The frame round the robot's touch screen covers the edge of the glass and the hole in the cap, and guests' fingers run over it all day.

Datum: the centre of the cap's flat seat. The seat is 217 × 137 mm with rounded corners. The cap's wall is 3 mm thick there, with an opening of 175 × 111 mm and four 9 mm holes on a 192 × 90 mm pattern.

The screen comes from inside. Its glass is 172 × 108 mm, with a visible field of 154 × 86 mm, and its face stands 2.5 mm above the seat. Four ears, 0.8 mm thick with 3.2 mm holes on the same pattern, lie against the wall's inner side. Tapping screws 2.9 × 6.5 mm go in from there.

No screw may show outside. It is painted together with the cap, which is of PC-ABS. 2,000 a year.

With screws allowed only from inside, the bezel carries its own bosses. Four, 6 mm across, pass through the cap's 9 mm holes and end 0.2 mm short of the wall's inner side. The screen's ears lie over them, so the same four screws hold bezel and screen together. The 2.3 mm pilot holes are 6.2 mm deep, for 5.5 mm of thread.

The 0.2 mm lets the screws grip the cap's wall. Bosses level with it would take the whole pull, and bezel and screen could slide 1.5 mm each way in the cap's holes. With shorter ones the ears press on the wall first, and the screws clamp it between the ears and the frame.

The frame is 220 × 140 mm and laps the seat's edge by 1.5 mm all round. It stands 5 mm high. Its face is 2.5 mm thick, so its underside meets the glass.

The window is 164 × 96 mm. It leaves 5 mm round the visible field and covers the glass by 4 mm at the ends and 6 mm at the long sides. Its edges slope outward by 20° and the outer edge is rounded with 2 mm, for fingers and wiping.

Moulded PC-ABS, as for the cap, takes the same paint.

The model, in build123d:

```python
"""Bezel. Its face lies on z = 0 and points to +z; the centre of the cap's seat is at z = -5."""

from math import degrees, radians, tan
from build123d import *

WALL = 3
BEZEL_W, BEZEL_L, BEZEL_H, BEZEL_ROUND, BEZEL_WALL = 220, 140, 5, 12, 2.5
DISPLAY_W, DISPLAY_L = 164, 96  # the window, for a 7 inch panel
SCREEN_HOLES = (192, 90)
BOSS_END = BEZEL_H + WALL - 0.2  # under the face; short of the wall's inner side, so that the screws grip the wall
SIDES = (-1, 1)


def slope(degrees):
    return tan(radians(degrees))


def four(dx, dy, at=(0, 0)):
    """The corners of a hole pattern."""
    return [(at[0] + s * dx / 2, at[1] + t * dy / 2) for s in SIDES for t in SIDES]


def boss(at, along, d, length=70):
    """A boss from its seat into the wall that carries it."""
    return Solid.make_cone(d / 2, d / 2 + length * slope(0.6), length, Plane(at, z_dir=along))


def rod(at, along, d, length):
    return Solid.make_cylinder(d / 2, length, Plane(at, z_dir=along))


with BuildPart() as bezel:
    with BuildSketch(Plane.XY.offset(-BEZEL_H)):
        RectangleRounded(BEZEL_W, BEZEL_L, BEZEL_ROUND)
    extrude(amount=BEZEL_H, taper=3)
    fillet(bezel.edges().group_by(Axis.Z)[-1], 2)
    with BuildSketch(Plane.XY.offset(-BEZEL_H)):
        RectangleRounded(BEZEL_W - 2 * WALL, BEZEL_L - 2 * WALL, BEZEL_ROUND - WALL)
    extrude(amount=BEZEL_H - BEZEL_WALL, taper=3, mode=Mode.SUBTRACT)
    with BuildSketch(Plane.XY.offset(-BEZEL_WALL)):
        RectangleRounded(DISPLAY_W, DISPLAY_L, 2)
    extrude(amount=BEZEL_WALL, taper=-20, mode=Mode.SUBTRACT)
    for x, y in four(*SCREEN_HOLES):
        add(boss((x, y, -BOSS_END), (0, 0, 1), 6, BOSS_END - 1))
        add(rod((x, y, -BOSS_END), (0, 0, 1), 2.3, BOSS_END - 1.6), mode=Mode.SUBTRACT)

result = bezel.part
```
